Two circuit boards lie in the open left side of a robot's forearm and need a cover that a technician can take off. Distances are from the elbow axis along the forearm (x), and from the forearm's long axis to the left (y) and up (z). The casting's flat seam lies at y 40; its outline is 89 mm high at x 98, where a full-height step of the casting closes the rear, and grows to 112 mm from x 205 on. It has M3 threads at x 109, z ±38; x 181, z ±48; and x 264, z ±47. The upper board's face is at y 51, from x 166 to 242, and needs 15 mm above it. A ring of 50 mm radius round the forearm's axis reaches to x 125. The wrist swings ahead of x 281. Indoors, in dust, 1,500 a year.

A cover carries no load here, only its own shape and an occasional knock. PC-ABS is tough enough, and at 1,500 a year a simple two-plate mould pays.

The shell is 2.5 mm thick and continues the forearm's rounded outline to y 73. Inside, that leaves room up to about y 70, and 68 over the boards' rear end, above the 66 that the boards need, and clears the 50 mm ring.

The front has a wall of its own toward the wrist. The rear is open toward the casting's step. The rear rim starts 0.5 mm from that step and slopes by 3°, so that the mould's core can shut on its cavity without rubbing. The price is a seam that widens outward: the slit is 0.5 mm wide at the flat seam and over 1.5 mm at y 60, and by itself it would lead dust straight to the boards. So a strip of soft closed-cell foam, 5 mm wide and 10 mm thick, is glued inside the shell along the rear rim, where it just fits beside the bosses of the first two screws. Between the shell and the 50 mm ring it is squeezed to about 7.5 mm. Its ends are cut 1 mm longer than the shell, so that they press on the casting's flat seam. Glued on the ring instead, they would be caught under the cover's rim.

Six screws sit in scoops that open toward the upper and lower edges, so the mould needs no slides. Under each head is a 3 mm floor, and a boss round the scoop carries the force down to the seam.

The model, in build123d:

```python
"""Side cover. It stands on its seam: x runs from the elbow axis, y points down from the forearm's axis, and z is 0 at the seam, 40 mm to the left of that axis."""

import math
from bisect import bisect
from collections import namedtuple
from functools import cache
from itertools import accumulate
from build123d import *

FOREARM = 400
DRAFT = 1.5  # degrees, on castings and covers
SHUT_OFF = 3  # degrees, where a mould's core shuts on its cavity
STOCK = 2  # on cast faces that are machined
COVER_WALL = 2.5
FOREARM_ROWS = [  # x; right, left, bottom and top; corner radii: left top, right top, right bottom, left bottom
    (92, -60, 60, -60, 60, 60, 60, 60, 60),
    (104, -60, 60, -60, 60, 60, 60, 60, 60),
    (135, -62, 66, -59, 59, 49, 48, 48, 49),
    (156, -68, 70, -58, 58, 40, 36, 36, 40),
    (180, -90, 72, -57, 57, 37, 30, 30, 37),
    (205, -96, 73, -56, 56, 37, 30, 30, 37),
    (285, -96, 73, -56, 56, 37, 30, 30, 37),
    (350, -96, 73, -51, 51, 37, 30, 30, 37),
    (385, -96, 73, -51, 51, 37, 30, 30, 37),
    (FOREARM, -96, 73, -51, 51, 37, 30, 30, 37),
]
FOREARM_FRONT = 281
CHEEK_INNER = 57.5
CHEEK_ROOT = 30
FOREARM_EDGE = 8
FRONT_LEAN = 2.5


def polar(r, degrees, about=(0, 0)):
    return (about[0] + r * math.cos(math.radians(degrees)), about[1] + r * math.sin(math.radians(degrees)))


def left(y, x=0, z=0):
    """Looking left; its own x and y are the link's X and -Z."""
    return Plane((x, y, z), (1, 0, 0), (0, 1, 0))


def above(z, x=0, y=0):
    return Plane((x, y, z), (1, 0, 0), (0, 0, 1))


def outline(circles, inset=0):
    """The face inside a band laid round the circles."""
    circles = [(Vector(x, y), r - inset) for x, y, r in circles]
    runs = []
    for (a, ra), (b, rb) in zip(circles, circles[1:] + circles[:1]):
        out = (b - a).normalized().rotate(Axis.Z, -math.degrees(math.acos((ra - rb) / (b - a).length)))
        runs.append((a + out * ra, b + out * rb))
    edges = []
    for (p, q), (s, _) in zip(runs, runs[1:] + runs[:1]):
        edges += [Edge.make_line(p, q), Edge.make_tangent_arc(q, q - p, s)]
    return Face(Wire(edges))


def lean(height, degrees=DRAFT):
    return abs(height) * math.tan(math.radians(degrees))


def drafted(plane, circles, height, inset=0, degrees=DRAFT, spans=1):
    """An outline that rises from the plane and narrows by its draft."""
    sections = [plane.offset(height * k / spans) * outline(circles, inset + lean(height * k / spans, degrees)) for k in range(spans + 1)]
    return Solid.make_loft([f.outer_wire() for f in sections], ruled=spans == 1)


def boss(plane, r, height, at=(0, 0), degrees=DRAFT):
    """A round boss that rises from the plane (or sinks, if height is negative) and narrows by its draft."""
    base = Plane(plane.from_local_coords(at), plane.x_dir, plane.z_dir * math.copysign(1, height))
    return Solid.make_cone(r, r - lean(height, degrees), abs(height), base) if degrees else Solid.make_cylinder(r, abs(height), base)


def edges_on(shape, plane):
    return [e for e in shape.edges() if all(abs(plane.to_local_coords(e @ t).Z) < 1e-3 for t in (0, 0.4, 1))]


def even_rows(rows, step=9):
    """Rows at even steps, on curves that pass through the given ones and never overshoot them."""
    steps = [math.hypot(b[0] - a[0], max(abs(v - u) for u, v in zip(a[1:5], b[1:5]))) for a, b in zip(rows, rows[1:])]
    rates = [[(v - u) / h for u, v in zip(a, b)] for a, b, h in zip(rows, rows[1:], steps)]
    slopes = [rates[0], *([2 * p * q / (p + q) if p * q > 0 else 0 for p, q in zip(a, b)] for a, b in zip(rates, rates[1:])), rates[-1]]
    run, count, out = [0, *accumulate(steps)], round(sum(steps) / step), []
    for i in range(count + 1):
        k = min(bisect(run, run[-1] * i / count), len(steps)) - 1
        t, h = (run[-1] * i / count - run[k]) / steps[k], steps[k]
        out.append([(1 + 2 * t) * (1 - t) ** 2 * a + t * (1 - t) ** 2 * h * p + t * t * (3 - 2 * t) * b + t * t * (t - 1) * h * q
                    for a, b, p, q in zip(rows[k], rows[k + 1], slopes[k], slopes[k + 1])])
    return out


SPANS = 22  # of the spline round half a section


def half_section(station, start, end, height, r_start, r_end):
    """Evenly spaced points from one side of the parting over two round corners to the other; the flanks lean in by the draft."""
    way, up, fine = math.copysign(1, start - end), math.copysign(1, height), [(start, 0)]
    for side, sign, r, turns in ((start, way, r_start, range(2, 91, 2)), (end, -way, r_end, range(90, 1, -2))):
        r = min(r, abs(height))
        centre = (side - sign * (r + lean(abs(height) - r)), height - up * r)
        fine += [(centre[0] + sign * polar(r, t)[0], centre[1] + up * polar(r, t)[1]) for t in turns]
    fine.append((end, 0))
    run, points = [0, *accumulate(math.dist(a, b) for a, b in zip(fine, fine[1:]))], []
    for k in range(SPANS):
        i = bisect(run, run[-1] * k / SPANS) - 1
        t = (run[-1] * k / SPANS - run[i]) / (run[i + 1] - run[i])
        points.append(Vector(*(a + (b - a) * t for a, b in zip(fine[i], fine[i + 1])), station))
    return points


def lofted(plane, rows, wall=0, closed=False):
    """A smooth body along the plane's normal; with a wall, the room inside it. closed: its last end has a wall too."""
    net = [half_section(s, u1, u0, v1, a, b) + half_section(s, u0, u1, v0, c, d) for s, u0, u1, v0, v1, a, b, c, d in even_rows(rows)]
    wires, last = [], len(net) - 1
    for i, row in enumerate(net):
        points = []
        for k, p in enumerate(row):
            along = net[i + 1][k] - net[i - 1][k] if 0 < i < last else Vector(0, 0, 1)
            out = Vector(0, 0, 1) if closed and i == last else (row[(k + 1) % len(row)] - row[k - 1]).cross(along).normalized()
            points.append(p - (out if k % SPANS else Vector(out.X, 0, out.Z)) * wall)
        edges = []
        for half, up in ((points[:SPANS + 1], 1), (points[SPANS:] + points[:1], -1)):
            ways = [Vector(-up * lean(1), way * up, 0) * span.length for way, span in ((1, half[1] - half[0]), (-1, half[-1] - half[-2]))]
            edges.append(Edge.make_spline(half, ways, parameters=list(range(SPANS + 1)), scale=False))
        wires.append(plane * Wire(edges))
    return Solid.make_loft(wires)


@cache
def forearm_blank(wall=0):
    with BuildPart() as skin:
        add(lofted(Plane.YZ, FOREARM_ROWS, wall))
        crown = skin.faces().sort_by(Axis.X)[-1].edges().sort_by(Axis.Z)[-1]
        revolve(Face(Wire([crown, Edge.make_line(crown @ 1, crown @ 0)])), Axis((FOREARM, 0, 0), (0, 1, 0)), 180)  # nose round the wrist's axis
    return skin.part


def wrist_gap(wall=0):
    """The room in which the wrist swings: it leaves the forearm's front face and its one cheek."""
    root, side, far = FOREARM_FRONT + CHEEK_ROOT, CHEEK_ROOT - CHEEK_INNER, 150
    plan = [(root, side, CHEEK_ROOT), (FOREARM + far, side, CHEEK_ROOT), (FOREARM + far, far, CHEEK_ROOT), (root - lean(far - side, FRONT_LEAN), far, CHEEK_ROOT)]
    return Solid.extrude(above(-far) * outline(plan, -wall), (0, 0, 2 * far))


@cache
def forearm_skin():
    with BuildPart() as skin:
        add(forearm_blank())
        add(wrist_gap(), mode=Mode.SUBTRACT)
        cut = [f for f in skin.faces() if f.geom_type in (GeomType.PLANE, GeomType.CYLINDER) and f.center().X > FOREARM / 2]
        rim = [e for f in cut for e in f.edges()]
        fillet([e for e in rim if sum(e.is_same(other) for other in rim) == 1], FOREARM_EDGE)
    return skin.part


@cache
def forearm_room(wall):
    front = Plane((FOREARM_FRONT - wall, CHEEK_ROOT - CHEEK_INNER, 0), z_dir=(*polar(1, FRONT_LEAN), 0))
    with BuildPart() as room:
        add(lofted(Plane.YZ, FOREARM_ROWS, wall))
        split(bisect_by=front, keep=Keep.BOTTOM)
        fillet(edges_on(room, front), FOREARM_EDGE - wall)
    return room.part


CLEAR = {3: 3.4, 4: 4.5, 5: 5.5, 8: 9}  # ISO 273 medium
HEAD = {3: 5.5, 4: 7, 5: 8.5, 8: 13}  # ISO 4762
SIDE_SEAM = 40
SIDE_START = 98
SIDE_FACE = left(SIDE_SEAM)
SIDE_SCREWS = [(x, side * z, side * 90) for x, z in ((109, 38), (181, 48), (264, 47)) for side in (1, -1)]
COVER_SEAT = 3
Cover = namedtuple("Cover", "skin room screws m notches boss spans seat play flare blend", defaults=((), 2, 1, COVER_SEAT, 0.6, 1.5, 0))


def recesses(cover, wall=0):
    """The scoops in which the screws sit or, with a wall, the bosses round them."""
    floor, top, r = -STOCK - 1 if wall else cover.seat, cover.skin.bounding_box().max.Z + 1, HEAD[cover.m] / 2 + cover.play
    plans = [[(x, y, r), (*polar(16, way, (x, y)), r + cover.flare)] for x, y, way in cover.screws]
    return [drafted(above(top), plan, floor - top, -wall - lean(top - cover.seat, 1), 1, cover.spans) for plan in plans]


def screw_pins(cover):
    return [boss(above(-1), CLEAR[cover.m] / 2, cover.seat + 2, s[:2], 0) for s in cover.screws]


def cover_inside(cover):
    with BuildPart() as room:
        add(cover.room)
        if cover.blend:
            split(bisect_by=above(-1), keep=Keep.TOP)
        add(recesses(cover, cover.boss), mode=Mode.SUBTRACT)
        if cover.blend:
            fillet([e for e in room.edges(Select.NEW) if (e @ 0.5).Z > 0], cover.blend)
    return room.part


def seen_on(face, *shapes):
    return [face.to_local_coords(s) for s in shapes]


def side_cover():
    # A foam strip, 5 wide and 10 thick, is glued inside the shell along this rim and seals on the casting's ring
    back = Plane((SIDE_START + 0.5, SIDE_SEAM, 0), z_dir=(1, -lean(1, SHUT_OFF), 0))
    skin, room = (shape.split(back, Keep.TOP).split(SIDE_FACE.offset(-2), Keep.TOP) for shape in (forearm_skin(), forearm_room(COVER_WALL)))
    return Cover(*seen_on(SIDE_FACE, skin, room), SIDE_SCREWS, 3)


cover = side_cover()

inside = cover_inside(cover)
with BuildPart() as shell:
    add(cover.skin)
    split(bisect_by=Plane.XY, keep=Keep.TOP)
    add(inside, mode=Mode.SUBTRACT)
    add(recesses(cover), mode=Mode.SUBTRACT)
    add([*cover.notches, *screw_pins(cover)], mode=Mode.SUBTRACT)

result = shell.part
```
